The shoulder end of a robot's hollow upper arm has a round service opening, closed by a flat lid. Chips and coolant mist must stay out of the cable space behind it.

Interfaces, all centred on the opening:
- Opening Ø128 in a machined face that is flat out to Ø164.
- Lid: Ø162, 3 mm aluminium sheet.
- Six M4 screws on Ø145, evenly spaced.

Further needs:
- The lid comes off for service and goes back on with the same seal.
- The painted lid is not perfectly flat.
- Wiping down, but no pressure washing.
- 300 a year.

A sealant bead would have to be scraped off at each service, and a cord would need a groove in the casting. A flat ring of NBR stands coolant and oil, needs neither, and can be used again. It is cut from 1 mm sheet without a tool.

The ring runs from the opening's Ø128 to the lid's Ø162, so it is 17 mm wide and neither blocks the opening nor shows outside the lid. The screw circle of Ø145 falls in the middle. With 4.5 mm holes, 6.25 mm of rubber is left on each side of every screw, which keeps the seal unbroken inside the holes.

The screws press it from 1 mm to about 0.8 mm. Those 0.2 mm take up the lid's unevenness between screws, which are 72.5 mm apart.

The model, in build123d:

```python
"""Large arm gasket."""

import math
from build123d import *

CLEAR = {3: 3.4, 4: 4.5, 5: 5.5, 6: 6.6, 8: 9, 10: 11, 16: 18}  # ISO 273 medium, but for M16, which has 17.5 there
GASKET = 1
ARM_CHAMFER = 22
HUB2_R = 104
HUB2_WINDOW = 128


def sin(degrees):
    return math.sin(math.radians(degrees))


def cos(degrees):
    return math.cos(math.radians(degrees))


def polar(r, degrees):
    return r * cos(degrees), r * sin(degrees)


def ring(diameter, count, start=0):
    return [polar(diameter / 2, start + 360 * k / count) for k in range(count)]


def disc(diameter, at=(0, 0)):
    return Face(Wire.make_circle(diameter / 2, Plane(Vector(*at))))


LID2_SCREWS = ring(HUB2_WINDOW + 17, 6, 30)
LID2_D = 2 * (HUB2_R - ARM_CHAMFER) - 2
outside = disc(LID2_D)
inside = disc(HUB2_WINDOW)
spots = LID2_SCREWS
size = 4

with BuildPart() as seal:
    with BuildSketch():
        add(outside)
        add(inside, mode=Mode.SUBTRACT)
        with Locations(*spots):
            Circle(CLEAR[size] / 2, mode=Mode.SUBTRACT)
    extrude(amount=GASKET)

result = seal.part
```
